- A sliding bar that pushes a grinder's centre into the work. Datum: left end of its guide; sizes with the bar fully forward.
- Guide: honed 25 mm bore from x 0 to 148.5. Play 0.01 mm.
- Stroke 15 mm backwards, ended by a stop face at x −3.
- Front: a holder seats at x 170, with a spigot of 16.025 mm, 24 mm long, pressed in. It brings 150 N across at x 252. A flat on it runs on a fixed gib, which keeps the bar from turning.
- Rear: a spring, 16 mm outside diameter, starts at x −2.4 and needs 57.4 mm of length. It pushes with up to 120 N. An M8 rod runs through it and pulls the bar.
- A lever nose, 10 mm wide and 6 mm thick, reaches in level with the axis, from the left when looking forward, to 6 mm from the axis. It pushes backwards at x 67.3. The bar must also make its stroke while the nose stands still.
- Grease arrives from above at x 19 and 106. Dust outside.
- 150 a year.

Seat and stop fix the length at 158 mm. The bar needs a hard skin and soft threads, so it is C45 bright bar, turned, milled, induction hardened, ground and lapped to its own bore at 24.99 mm. The holder must be pressed in before the lapping: its spigot is 0.025 mm over the socket's 16 mm and swells the bar by about 0.016 mm, more than the play, and this part of the bar enters the guide.

The spring sits in a pocket of 17 mm, 43 mm deep, which leaves a 4 mm wall, or 3 mm under the grease groove. The rod's M8 thread is in the pocket's floor. The front socket is 27 mm deep, so the spigot does not bottom.

For the nose I mill a flat-floored pocket of 26 × 10 mm, 7 mm deep. Nose plus stroke make 25 mm, so the bar can move back alone.

The side load bends the bar most at the guide's end: 150 N × 103.5 mm. Even with the socket counted as empty that is about 12 MPa, so stiffness rules, not strength.

A groove 4 mm wide and 1 mm deep spreads the grease lengthways, and three shallow rings lead it round.

The model, in CadQuery:

```python
"""Quill, the sliding bar: origin on the axis in its rear end, which lies at x 12 of the brief when fully forward.

x points forward, z up and y towards the lever, here called the rocker.
"""

from math import radians, sin
import cadquery as cq

PITCH = {4: 0.7, 5: 0.8, 6: 1, 8: 1.25, 10: 1.5, 12: 1.75}
CORE = {4: 3.3, 5: 4.2, 6: 5, 8: 6.8, 10: 8.5, 12: 10.2}
ROOT_R = 0.8  # in the grooves of hardened pieces
HOUSING_L = 125
MIDDLE = HOUSING_L / 2
BORE = 25
CAP_RECESS = (BORE + 1, 3)  # takes the quill's end and stops it
QUILL_D, QUILL_CHAMFER = BORE - 0.01, 0.8  # each quill is lapped to suit its measured bore
STROKE, QUILL_L = 15, 158
QUILL_X = STROKE - CAP_RECESS[1]  # fully forward, its end still covers the rear nipple's hole
SPRING_D = 16
QUILL_POCKET = (SPRING_D + 1, 43)
ROD_TAP = (8, 10)
NOTCH_W, NOTCH_H, NOTCH_R, NOTCH_FLOOR = 26, 10, 2, 5.5  # long, so that the quill yields without the rocker
SOCKET = (16, 27)
GREASE_L, GREASE_W, GREASE_FLOOR, GREASE_AT = 126, 4, 11.5, (69, 0)  # from the rear grease inlet to near the guide's front end
RING_XS, RING_R, RING_FLOOR = (23, 60, 109), 1.5, 11.8  # lead the grease to the underside, and its surplus to the rocker
ROCKER_ANGLE = 14
NOSE_D = 10
NOSE_ARM = 40.5
NOSE_SWING = NOSE_ARM * sin(radians(ROCKER_ANGLE))
NOTCH_X = MIDDLE + NOSE_SWING - QUILL_X + (NOTCH_W - NOSE_D) / 2


def tapped(size, depth):
    """The steps of a blind thread: the core hole runs on for two pitches."""
    return (size, depth), (CORE[size], depth + 2 * PITCH[size])


def turned(*profile):
    """A body of revolution about x, from its (x, diameter) corners."""
    return (
        cq.Workplane("XY")
        .polyline([(x, d / 2) for x, d in profile])
        .close()
        .revolve(360, (0, 0, 0), (1, 0, 0))
    )


def drum(x0, x1, d, edge):
    """The corners of a cylinder with both edges chamfered."""
    return (x0, d - 2 * edge), (x0 + edge, d), (x1 - edge, d), (x1, d - 2 * edge)


pocket_d, pocket_end = QUILL_POCKET
(thread_d, thread_depth), (core_d, core_depth) = tapped(*ROD_TAP)
socket_d, socket_depth = SOCKET

quill = turned(
    *drum(0, QUILL_L, QUILL_D, QUILL_CHAMFER),
    (QUILL_L, socket_d),
    (QUILL_L - socket_depth, socket_d),
    (QUILL_L - socket_depth, 0),
    (pocket_end + core_depth, 0),
    (pocket_end + core_depth, core_d),
    (pocket_end + thread_depth, core_d),
    (pocket_end + thread_depth, thread_d),
    (pocket_end, thread_d),
    (pocket_end, pocket_d),
    (0, pocket_d),
)

grease = (
    cq.Workplane("XY", origin=(*GREASE_AT, GREASE_FLOOR))
    .slot2D(GREASE_L, GREASE_W)
    .extrude(BORE)
)
quill = quill.cut(grease).faces("|Z").edges().fillet(ROOT_R)

notch = (
    cq.Workplane("XZ", origin=(NOTCH_X, NOTCH_FLOOR, 0))
    .rect(NOTCH_W, NOTCH_H)
    .extrude(-BORE)
    .edges("|Y")
    .fillet(NOTCH_R)
)
quill = quill.cut(notch).faces("|Y").faces(">Y").edges().fillet(ROOT_R)

rings = (
    cq.Workplane("XY")
    .pushPoints([(x, -RING_FLOOR - RING_R) for x in RING_XS])
    .circle(RING_R)
    .revolve(360, (0, 0, 0), (1, 0, 0))
)
quill = quill.cut(rings)

result = quill
```
